Four of these hold a pump insert's flange down on a transfer cart; a crane lifts the insert out past them. Datum: axis of the M12 clamp screw, with x pointing away from the insert and z up from the pad's top.

- The flange's edge lies at x −20, and its top at z 0 to 10.
- The pad's well begins at x −17. When released, the clamp must clear it without the screw coming out.
- At the normal screw places the pad offers flat support out to about x 50.
- The screw is tightened by hand to 70 N m, about 29 kN, over a 24 mm washer.
- The clamp must lie level on every flange thickness.
- Dry halls, frequent handling, 80 a year.

A strap with a heel suits this: the screw pulls in the middle, the nose presses on the flange, and an M12 heel screw at x 26 sets the level.

The nose reaches to x −42, so it covers 22 mm of flange, and it widens to 54 mm there to spread the force. A 13.5 mm slot lets the strap slide back 26 mm. Its nose then stands at x −16, 1 mm clear of the well.

On the thinnest flange, with its top at z 0, a flat underside would also lie on the pad beside the screw. The pad would then take nearly all of the 29 kN, and the flange wouldn't be held. So the underside is milled back 1 mm from x −20 to the tail, and only the nose and the heel screw bear.

The slot leaves 16.5 mm of the 30 mm width at the screw. With 29 kN shared between nose and heel, the nose takes about 13 kN at 31 mm. On the 19 mm of thickness left at the screw that gives 410,000 / 993 = 413 MPa. Mild steel would yield, so I mill the strap from quenched and tempered 42CrMo4 flat bar, which yields at 750 MPa. Blackening is enough in dry halls.

The model, in CadQuery:

```python
"""Clamp. A strap as in DIN 6314: its head lies on the load's flange, and the heel screw stands on the pad and holds it level."""

import cadquery as cq

CLAMP_T, CLAMP_W, CLAMP_TAIL, CLAMP_NECK, CLAMP_NOSE, CLAMP_HEAD = 20, 30, 42, 20, 42, 54
CLAMP_HEEL, CLAMP_BACK = 26, 26  # a heel screw levels the clamp, and a slot lets it back clear of the well
CLAMP_RELIEF = 1  # milled off the underside behind the nose, so that the strap doesn't lie on the pad
CLEAR = {3: 3.4, 4: 4.5, 5: 5.5, 6: 6.6, 8: 9, 10: 11, 12: 13.5, 20: 22}


def at_neck(edge):
    c = edge.Center()
    return abs(c.x + CLAMP_NECK) < 1 and abs(c.y) < CLAMP_W / 2 + 1


def at_outer_corner(edge):
    c = edge.Center()
    return abs(c.x) > CLAMP_NOSE - 1 or abs(c.y) > CLAMP_HEAD / 2 - 1


def clamp_blank():
    return (
        cq.Workplane("XY")
        .moveTo(-CLAMP_NOSE, -CLAMP_HEAD / 2)
        .lineTo(-CLAMP_NECK, -CLAMP_HEAD / 2)
        .lineTo(-CLAMP_NECK, -CLAMP_W / 2)
        .lineTo(CLAMP_TAIL, -CLAMP_W / 2)
        .lineTo(CLAMP_TAIL, CLAMP_W / 2)
        .lineTo(-CLAMP_NECK, CLAMP_W / 2)
        .lineTo(-CLAMP_NECK, CLAMP_HEAD / 2)
        .lineTo(-CLAMP_NOSE, CLAMP_HEAD / 2)
        .close()
        .extrude(CLAMP_T)
        .edges("|Z").filter(at_neck).fillet(7)
        .edges("|Z").filter(at_outer_corner).fillet(2)
    )


clamp = (
    clamp_blank()
    .faces(">Z").workplane(origin=(0, 0, 0))
    .moveTo(-CLAMP_BACK / 2, 0).slot2D(CLAMP_BACK + 12, CLEAR[12])
    .moveTo(CLAMP_HEEL, 0).circle(12 / 2)
    .cutThruAll()
)

relief = (
    cq.Workplane("XY", origin=(-CLAMP_NECK, 0, 0))
    .box(2 * CLAMP_TAIL, CLAMP_HEAD, 2 * CLAMP_RELIEF, centered=(False, True, True))
)

result = clamp.cut(relief)
```
